This piece holds a car spoiler on a turning spindle while it is painted. The datum is the spindle's axis at its flat top, which is 50 mm across and has two M6 threads at x = ±17.

The spoiler is 1,360 mm long, weighs 1.4 kg and rests on its flat underside. There it has two mounting holes, 7 mm wide and 12 mm deep, at x = ±180, and a recess 60 x 24 mm and 10 mm deep over the middle. It is lifted on and off by hand for every cycle, with nothing to undo. The loader may lean on one end with 100 N at a mounting hole.

The spindle turns at up to 360 degrees/s, with a peak torque of 66 N m. Wet paint and thinner reach everything. Yearly need: 400.

The spoiler already has two holes, so two upright 6 mm pins locate it and turn it. With 1 mm of play it drops on by hand. At peak torque each pin sees at most 66 / 0.36 = 183 N.

A flat bar 400 x 50 mm carries them, with 17 mm of metal beyond each pin. When the loader leans on one end, the lever from the spindle's edge is 180 - 25 = 155 mm. At 6 mm thick the stress is 15,500 / (50 x 6² / 6) = 52 MPa, which S235 takes easily.

Two 6.6 mm holes at ±17 take the M6 screws, whose 6 mm heads disappear in the spoiler's recess. The pin holes are reamed 0.03 mm under size for a press fit.

The bar is cut by laser with rounded corners. Its outline is chamfered 0.5 mm on both faces for hands and spoilers, and it is zinc plated.

The part in FreeCAD (millimetres):

```python
"""Fixture bar."""

import FreeCAD as App
import Part
from FreeCAD import Vector

PIN_GRIP = 0.03
EDGE_BREAK = 0.5  # on cut edges that a hand meets, where the piece is too large to tumble
FIXTURE_L, FIXTURE_W, FIXTURE_T = 400, 50, 6

FIXTURE_SPOTS = [(-17, 0), (17, 0)]
FIXTURE_PINS = [(-180, 0), (180, 0)]  # they enter the work's mounting holes


def oblong(w, h, r, thickness):
    """A flat piece with the outline of a rounded rectangle."""
    box = Part.makeBox(w, h, thickness, Vector(-w / 2, -h / 2, 0))
    upright = [e for e in box.Edges if abs(e.CenterOfMass.z - thickness / 2) < 0.01 * thickness]
    return box.makeFillet(r, upright)


def sized(spots, d):
    return [(x, y, d) for x, y in spots]


def edges_broken(blank, *sides):
    """A flat piece with its outline and its openings, but for round holes, chamfered on top (1) and underneath (-1)."""
    by_height = sorted(blank.Faces, key=lambda f: f.CenterOfMass.z)
    faces = [by_height[-1 if side > 0 else 0] for side in sides]
    edges = [edge for face in faces for wire in face.Wires if len(wire.Edges) > 1 for edge in wire.Edges]
    return blank.makeChamfer(EDGE_BREAK, edges)


def fixture_bar():
    holes = sized(FIXTURE_SPOTS, 6.6) + sized(FIXTURE_PINS, 6 - PIN_GRIP)
    drills = [Part.makeCylinder(d / 2, FIXTURE_T + 2, Vector(x, y, -1)) for x, y, d in holes]
    return oblong(FIXTURE_L, FIXTURE_W, 10, FIXTURE_T).cut(drills)


result = edges_broken(fixture_bar(), 1, -1)
Part.show(result)
```
